- The piece closes the front of a palm-sized quadcopter above its tilting camera, and holds two white lamps that show which way it faces.
- Datum: centre line, mid-length, ground; y rearward (the front is −y), z up, mm.
- Top shell: seam in plan through (0, −29.2), (±8.4, −28.6), (±14.5, −26.3); its roof there is about 22 high. Two of its bosses, 3.0 across with 1.14 holes, end at z 18 at (±4.4, −24.9).
- Lower shell: its front wall stands at y −26.3 and meets the top shell's lower edge at z 18.6. Above z 15.4 this wall is open between x ±13.2.
- Lamps: 3 mm LEDs with 3.8 flanges, pointing forward at x ±11, z 17.9; back of the flange at y −27.2.
- Camera head, 15 wide: it must stop here when tilted 7° up. Its upper front edge is then at y −28.3, z 15.8.
- A radio aerial, 0.45 thick, curves forward inside to y −32.2 at z 18.9, and needs free space.
- Dry use, knocks from walls. 300,000 a year.

The piece must take knocks, and the aerial inside it rules out metal. So the nose is a hollow ABS moulding, 1.15 mm thick around the aerial, and it is drawn forward off its core. Solid around the lamps' holes, the cheeks would be up to 3.3 mm thick, nearly three times the wall, and their skin would sink. So the core reaches into them too, and leaves walls of 0.9 to 1.4 mm. Above and below each hole only 2.1 mm lie between it and the outside, too little for a ring, a skin and steel between them. So each lamp is held by two lugs, one on each side.

The underside between the cheeks is set at z 15.8 where the camera's edge arrives, so it is the upper stop and needs no added piece.

Each lamp goes in from behind. Its flange lands on the lugs' shoulders, a short seat of 3.06 mm between them takes the glue, and the hole then flares toward the front. Outside, each lamp sits in a recess 0.35 mm deep.

Two tabs, 0.95 mm thick, reach back under the top shell's bosses. Their 1.6 mm holes pass 1.4 mm screws, and a rib under each tab ties it to the floor. Ribs only 1.0 mm wide would leave a slit between tab and floor on both sides of each, 0.18 mm high at its mouth and 1.8 mm deep. Core steel that thin would break, so the ribs are 3.5 mm wide, like the tabs, and fill the slits. They start 0.2 mm inside the floor's edge, clear of the screws' heads. Floor, rib and tab are up to 2.3 mm thick together, and the slight sink that this can leave faces the camera head. A slide from below forms the holes. The seam keeps a gap of 0.13 mm, so that the screws and not the edges decide where the nose sits.

The part in CadQuery (millimetres):

```python
"""Nose."""

import math
import cadquery as cq

WALL = 1.15
DRAFT = 1.0
LEAST_DRAFT = 0.6
SEAM = 18.6
SIDE = 14.5
FRONT = -26.3
ROOF = [(-37, 20.8, 7.5, 20.7, 8.6, 22.1, 0.46), (-27, 22.0, 7.7, 21.8, 8.6, 22.6, 0.42), (-17, 23.1, 7.9, 22.7, 8.6, 23.3, 0.56), (-7, 23.6, 8.1, 23.2, 8.7, 23.6, 0.75),
        (3, 23.7, 8.1, 23.3, 8.6, 23.5, 1.0), (13, 23.6, 7.5, 23.3, 8.1, 23.1, 1.0), (24, 23.1, 6.1, 22.9, 6.9, 22.5, 1.2)]
NOSE_SEAM = [(0, -29.2), (8.4, -28.6), (SIDE, FRONT)]
SEAM_WIDTH = 0.4
BROW_Y, BROW_END, CHEEK = -34.5, (7.5, -33.5), [(8.6, -33.2), (14.3, -28.9)]
BROW_LEVEL, BROW_LEAN = 17.9, 0.16
UNDERSIDE = {-36: [(7.3, 16.5), (8.6, 15.6), (12, 15.9), (16, 16)], -26: [(7.9, 15.6), (9.2, 14), (12, 13.6), (16, 15.2)]}
ROOM_FLOOR = {-36: [(7.7, 17.65), (8.9, 16.8), (11.9, 17.05), (13, 17.1)], -26: [(8.45, 16.75), (9.8, 15.1), (11.9, 14.8), (13.2, 15.3)]}  # a wall above the underside; the last points also set the room's sides
LAMP_X, LAMP_Y, LAMP_Z, LAMP_D, LAMP_FLANGE = 11, -27.2, 17.9, 3.0, 3.8  # T-1 LED
LAMP_RECESS, RECESS_DEPTH = [(9, 21), (13.6, 19), (13.6, 15.7), (9, 16.2)], 0.35
PLAY = 0.1
GLUE_GAP = 0.06
CLEAR_D = 1.6
BOSS_D = 3.0
NOSE_SCREW, NOSE_TAB_Z, NOSE_TAB = (4.4, -24.9), 17, 1.0


def both_sides(half):
    return [*half, *((-x, y) for x, y in reversed(half) if x)]


def across(y):
    """A workplane across the aircraft at y, with x to the left side and z up; its normal points forward."""
    return cq.Workplane("XZ", origin=(0, y, 0))


def arched(points, middle):
    """A closed outline of straight lines through the points, and an arc from the last to the first."""
    return cq.Wire.assembleEdges([cq.Edge.makeThreePointArc(cq.Vector(*points[-1]), cq.Vector(*middle), cq.Vector(*points[0])),
                                  *(cq.Edge.makeLine(cq.Vector(*a), cq.Vector(*b)) for a, b in zip(points, points[1:]))])


def loft(outlines, ruled=False):
    return cq.Workplane(obj=cq.Solid.makeLoft(outlines, ruled))


def drafted(outlines, length, draft):
    """Outlines that lie across the aircraft, extruded forward and widening by the draft angle, with sharp corners."""
    growth = length * math.tan(math.radians(draft))
    solids = []
    for outline in outlines:
        end = outline.offset2D(growth, "intersection")[0].translate(cq.Vector(0, -length, 0))
        solids.append(cq.Solid.makeLoft([outline, end]))
    return cq.Workplane(obj=cq.Compound.makeCompound(solids))


def roof(inset=0.0):
    """All that lies under the crowned spine, its two ridges and the shoulders."""
    sections = []
    for y, crown, edge_x, edge_z, ridge_x, ridge_z, slope in ROOF:
        shift = inset * (slope - 0.6)
        ridge = (ridge_x - shift, ridge_z - inset * math.hypot(1, slope) + shift * slope)
        side = [(edge_x - shift, edge_z - inset), ridge, (16, ridge[1] - (16 - ridge[0]) * slope), (16, 8)]
        sections.append(arched([(x, y, z) for x, z in both_sides(side)], (0, y, crown - inset)))
    return loft(sections)


def ahead_of_seam(gap=0.0):
    """All that lies ahead of the seam between the nose and the top shell."""
    (_, middle), (x1, y1), (x2, y2) = NOSE_SEAM
    side = [(x1, y1 - gap), (x2, y2 - gap), (x2 + 2, y2 - gap), (x2 + 2, -40)]
    return (
        cq.Workplane("XY", origin=(0, 0, 10))
        .moveTo(-x1, y1 - gap)
        .threePointArc((0, middle - gap), side[0])
        .polyline(both_sides(side)[1:-1], includeCurrent=True)
        .close()
        .extrude(16)
    )


def brow_level(z, inset=0.0, aside=0.0):
    """The nose's outline at height z; its front leans forward toward the top. The cheeks' corners can also be drawn in sideways."""
    back = (BROW_LEVEL - z) * BROW_LEAN + inset
    points = [(x, y, z) for x, y in both_sides([*((x, y + back) for x, y in (BROW_END, *((x - aside, y) for x, y in CHEEK))), (SIDE, FRONT + 1), (SIDE, FRONT + 3)])]
    return arched(points, (0, BROW_Y + back, z))


def above_underside(inset=0.0):
    return loft([cq.Wire.makePolygon([cq.Vector(x, y, z + inset) for x, z in both_sides([*row, (16, 26)])], close=True) for y, row in UNDERSIDE.items()], ruled=True)


NOSE_SCREWS = [(side * NOSE_SCREW[0], NOSE_SCREW[1]) for side in (1, -1)]


def brow(inset=0.0, aside=0.0):
    return loft([brow_level(12.5, inset, aside), brow_level(23.5, inset, aside)], ruled=True)


def nose_room():
    """The room that the core leaves, cheeks included; two lugs stay at the sides of each lamp."""
    room = loft([cq.Wire.makePolygon([cq.Vector(x, y, z) for x, z in both_sides([*row, (row[-1][0], 24)])], close=True) for y, row in ROOM_FLOOR.items()], ruled=True)
    room = room.intersect(brow(WALL, 0.75 * WALL)).intersect(roof(WALL))
    # the lugs start a little behind the shoulder that the LED's flange lands on
    lugs = across(LAMP_Y - 0.7).pushPoints([(LAMP_X, LAMP_Z), (-LAMP_X, LAMP_Z)]).rect(LAMP_D + 2 * WALL, 0.8 * LAMP_D)
    return room.cut(drafted(lugs.vals(), 8, LEAST_DRAFT))


def lamp_socket():
    """From behind: room for the LED's flange, a short seat that it is glued in, and a flare toward the front. y = 0 is the flange's back."""
    flange, seat = LAMP_FLANGE / 2 + PLAY, (LAMP_D + GLUE_GAP) / 2
    return (
        cq.Workplane("XY")
        .polyline([(0, 1), (0, -8), (seat + 0.3, -8), (seat, -2.5), (seat, -1), (flange, -1), (flange + 0.03, 1)])
        .close()
        .revolve(360, (0, 0, 0), (0, 1, 0))
    )


def make_nose():
    nose = ahead_of_seam(SEAM_WIDTH / 3).union(
        cq.Workplane("XY").box(2 * SIDE + 2, 8, 8, centered=(True, False, False)).translate((0, FRONT - PLAY - 8, SEAM - PLAY - 8))
    )
    for body in (brow(), roof(), above_underside()):
        nose = nose.intersect(body)
    nose = nose.cut(nose_room())
    # lamp recesses and sockets
    outline = cq.Wire.makePolygon([cq.Vector(x, FRONT - 1, z) for x, z in reversed(LAMP_RECESS)], close=True)
    outline = outline.fillet2D(0.6, outline.Vertices())
    recess = drafted([outline], 9, DRAFT).cut(brow(RECESS_DEPTH))
    nose = nose.cut(recess).cut(recess.mirror("YZ"))
    for side in (1, -1):
        nose = nose.cut(lamp_socket().translate((side * LAMP_X, LAMP_Y, LAMP_Z)))
    # two screw tabs, each on a rib of the floor that is as wide, and starts clear of the screw's head
    height = NOSE_TAB - 0.05
    tabs = across(NOSE_SCREW[1] + BOSS_D / 2).pushPoints([(x, NOSE_TAB_Z + height / 2) for x, _ in NOSE_SCREWS]).rect(BOSS_D + 0.4, height)
    nose = nose.union(drafted(tabs.vals(), 10, LEAST_DRAFT).intersect(brow(WALL / 2)))
    ribs = across(FRONT - 0.3).pushPoints([(x, NOSE_TAB_Z + 0.2 - 1) for x, _ in NOSE_SCREWS]).rect(BOSS_D + 0.5, 2)
    nose = nose.union(drafted(ribs.vals(), 6.2, LEAST_DRAFT).intersect(above_underside(WALL / 2)))
    holes = (
        cq.Workplane("XY", origin=(0, 0, NOSE_TAB_Z + NOSE_TAB + PLAY))
        .pushPoints(NOSE_SCREWS)
        .circle(CLEAR_D / 2)
        .extrude(-(NOSE_TAB + 3 * PLAY))
    )
    return nose.cut(holes)


result = make_nose()
```
